A lid is needed for the top of a cargo drone's hull, taken off by hand at each battery change; 100 aircraft are built a year. It sits on a 3 mm foam gasket on a plate at z 226, follows a hull 176 mm wide that narrows to 158 mm at the tail cone (y 470, top at z 265), whose foam-taped lip reaches 6 mm forward under the lid, and is held by M4 thumb screws, each on a rubber sealing washer 12 mm across, into three posts on the centre line at y −300, 0 and 300, whose tops stand at z 266.4. Two satellite receivers 42 mm across and 16 mm high stand under it at y −452 and 432 and must see the sky through it, air at 30 m/s lifts it with about 100 N, rain must stay out, and it may rise to z 280.

The receivers rule out metal and carbon over their heads. ASA lets the signal through, stands weather and forms well, so the lid is vacuum-formed in one piece, 1.5 mm thick.

Its lower edge lies at z 228. Above that line the hull's section only curves inward, so the lid lifts straight off a raised tool with no undercut. The edge stands 2 mm above the plate and squeezes the 3 mm gasket by 1 mm.

The crown is at z 268, so its inside comes down on the posts with 0.1 mm to spare. The posts take the screws' force, and the foam cannot be over-squeezed. Three 4.5 mm holes give the M4 screws a little play, and the rubber washers seal them. Each screw holds about 33 N. The nose end closes down to the gasket by itself, as the hull's top falls there. The tail end is open and closes on the tail cone's taped lip.

Held only along its crown, the bare 1.5 mm skin would not keep rain out in flight. 100 N over 176 x 1010 mm is 0.00056 N/mm², and a strip 88 mm wide from crown to edge, in ASA of 2000 MPa, bends up by 0.00056 x 88⁴ / (8 x 2000 x 1.5³ / 12) = about 7 mm. The closed nose stiffens the front, but further aft the long edges would leave the gasket, which is squeezed by only 1 mm. So six varnished plywood ribs, 6 mm thick and 15 mm deep, are bonded across the inside and reach down to z 230 on both sides, just clear of the foam. They add about 60 g and let the receivers' signal through.

Three of the ribs stand close behind the posts. Each takes a third of the lid, about 340 mm, to its screw and bends by 0.00056 x 340 x 88⁴ / (8 x 7000 x 6 x 15³ / 12) = about 0.12 mm. Alone they would leave the thin skin between them, and at the open tail, free to flatten and lift its edges. The other three therefore stand about halfway between the posts and at y 459, between the rear receiver and the tail cone's lip.

Kept in shape, the lid bends lengthwise as one arch with a second moment of 38000 mm⁴, under 0.00056 x 176 = 0.1 N/mm. Between two posts that is 5 x 0.1 x 300⁴ / (384 x 2000 x 38000) = about 0.14 mm. The tail end, 170 mm behind its post, rises by 0.1 x 170⁴ / (8 x 2000 x 38000) = 0.14 mm, and with the lid's tilt at the post by about 0.2 mm. The nose overhangs most: its tip rises by about 0.8 mm if the air pulls as hard there, which leaves the gasket little squeeze but still closed.

The part in build123d (millimetres):

```python
"""Canopy."""

import functools
import math
from build123d import *

sin, cos, tan = (lambda angle, f=f: f(math.radians(angle)) for f in (math.sin, math.cos, math.tan))
SIDES = (1, -1)
CLEAR = {3: 3.4, 4: 4.5, 5: 5.5}
TAIL_Z = 203
HALF_WIDTH, SHELL, CROWN, TAIL_END = 88, 1.5, 268, 700
SPLIT_Z, TAIL_JOINT = 226, 470  # seams of canopy and tail cone
FORE_ROWS = [(-605, 1, 158, 162, 1.5, 1.5), (-585, 42, 117, 199, 40, 36), (-540, 72, 77, 230, 70, 52), (-480, 86, 38, 252, 84, 52),
             (-415, HALF_WIDTH, 0, 264, 88, 48), (-350, HALF_WIDTH, -38, CROWN, 80, 46), (-290, HALF_WIDTH, -60, CROWN, 52, 46)]
AFT_ROWS = [(230, HALF_WIDTH, -60, CROWN, 52, 46), (310, HALF_WIDTH, -32, CROWN, 82, 46), (360, 87, 20, CROWN, 100, 48), (420, 84, 90, 267, 92, 56),
            (TAIL_JOINT, 79, 123, 265, 76, 62), (570, 59, 148, 254, 54, 50), (TAIL_END, 28, TAIL_Z - 28, TAIL_Z + 28, 27.7, 27.7)]
GASKET_T = 3
GASKET_SQUEEZE = 1
CANOPY_Z = SPLIT_Z + GASKET_T - GASKET_SQUEEZE
POST_YS = (-300, 0, 300)
RIB_T, RIB_DEPTH, RIB_FOOT = 6, 15, 230  # plywood ribs, bonded across the inside
RIB_YS = (-291, -141, 9, 159, 309, 459)  # every other one stands close behind a post


def blend(rows, at):
    """The row at a station, on curves through the given rows that never overshoot them."""
    steps = [b[0] - a[0] for a, b in zip(rows, rows[1:])]
    rates = [[(v - u) / h for u, v in zip(a, b)] for a, b, h in zip(rows, rows[1:], steps)]
    slopes = [rates[0], *([2 * p * q / (p + q) if p * q > 0 else 0 for p, q in zip(a, b)] for a, b in zip(rates, rates[1:])), rates[-1]]
    k = max(i for i in range(len(steps)) if i == 0 or rows[i][0] <= at)
    h = steps[k]
    t = (at - rows[k][0]) / h
    return [(1 + 2 * t) * (1 - t) ** 2 * a + t * (1 - t) ** 2 * h * p + t * t * (3 - 2 * t) * b + t * t * (t - 1) * h * q
            for a, b, p, q in zip(rows[k], rows[k + 1], slopes[k], slopes[k + 1])]


def inset(rows, wall, ways):
    """Rows a wall further in. ways: for each size, how it changes, and the size whose slope counts."""
    def slope(k, i):
        a, b = rows[max(k - 1, 0)], rows[min(k + 1, len(rows) - 1)]
        return (b[i] - a[i]) / (b[0] - a[0])
    return [(row[0], *(v + way * wall * math.hypot(1, slope(k, i)) for v, (way, i) in zip(row[1:], ways))) for k, row in enumerate(rows)]


def from_tip(rows, count):
    """Sections that crowd toward the tip in the first row, which they close in a round."""
    tip, way = rows[0][0], math.copysign(1, rows[-1][0] - rows[0][0])
    roots = [(math.sqrt(abs(row[0] - tip)), *row[1:]) for row in rows]
    spots = [roots[-1][0] * k / count for k in range(count + 1)]
    return [(tip + way * q * q, *blend(roots, q)[1:]) for q in spots]


def hull_section(y, half, bottom, top, lower, upper):
    def crown(z, rise, way):
        points = [Vector(way * half * cos(a), y, z + rise * sin(a)) for a in range(0, 181, 15)]
        ends = [Vector(0, 0, rise * math.radians(15) * k) for k in SIDES]
        return Edge.make_spline(points, ends, parameters=list(range(13)), scale=False)
    low, high = bottom + lower, top - upper
    return Wire([crown(high, upper, 1), Edge.make_line((-half, y, high), (-half, y, low)), crown(low, -lower, -1), Edge.make_line((half, y, low), (half, y, high))])


HULL_WAYS = [(-1, 1), (1, 2), (-1, 3), (-1, 2), (-1, 3)]


def waist(wall, y):
    return (y, *(v + way * wall for v, (way, _) in zip(AFT_ROWS[0][1:], HULL_WAYS)))


def aft_rows(wall):
    return [waist(wall, AFT_ROWS[0][0] - 60), waist(wall, AFT_ROWS[0][0]), *inset(AFT_ROWS, wall, HULL_WAYS)[1:]]


@functools.cache
def hull(wall=0.0):
    """The fuselage from its nose to a little past the tail joint, or the room inside a wall."""
    nose_end, aft_start = FORE_ROWS[-1][0], AFT_ROWS[0][0]
    nose = from_tip([(FORE_ROWS[0][0] + wall, *FORE_ROWS[0][1:]), *inset(FORE_ROWS, wall, HULL_WAYS)[1:-1], waist(wall, nose_end)], 22)
    middle = [waist(wall, y) for y in range(nose_end, aft_start, 26)[1:]]
    aft = [blend(aft_rows(wall), y) for y in range(aft_start, TAIL_JOINT + 50, 20)]
    return Solid.make_loft([hull_section(*row) for row in nose + middle + aft])


def slab(x0, x1, y0, y1, z0, z1):
    return Solid.make_box(x1 - x0, y1 - y0, z1 - z0, Plane((x0, y0, z0)))


def rib_block(y):
    """What a rib takes from the room inside the lid; it runs on past the skin."""
    inside = Solid.make_loft([hull_section(*blend(aft_rows(SHELL + RIB_DEPTH), y + way * RIB_T)) for way in (-1, 1)], True)
    return slab(-200, 200, y - RIB_T / 2, y + RIB_T / 2, RIB_FOOT, 300).cut(inside)


def holes(points, d, mode=Mode.SUBTRACT):
    """Round holes for the sketch that is being drawn."""
    return Sketch([Face(Wire.make_circle(d / 2, Plane((*p, 0)))) for p in points])


with BuildPart() as canopy:
    add(hull() & slab(-200, 200, -700, TAIL_JOINT - 0.4, CANOPY_Z, 300))
    add(hull(SHELL).cut(*[rib_block(y) for y in RIB_YS]), mode=Mode.SUBTRACT)  # leaves the skin and its ribs
    with BuildSketch(Plane.XY.offset(CROWN - 10)):
        add(holes([(0, y) for y in POST_YS], CLEAR[4]))
    extrude(amount=20, mode=Mode.SUBTRACT)

result = canopy.part
```
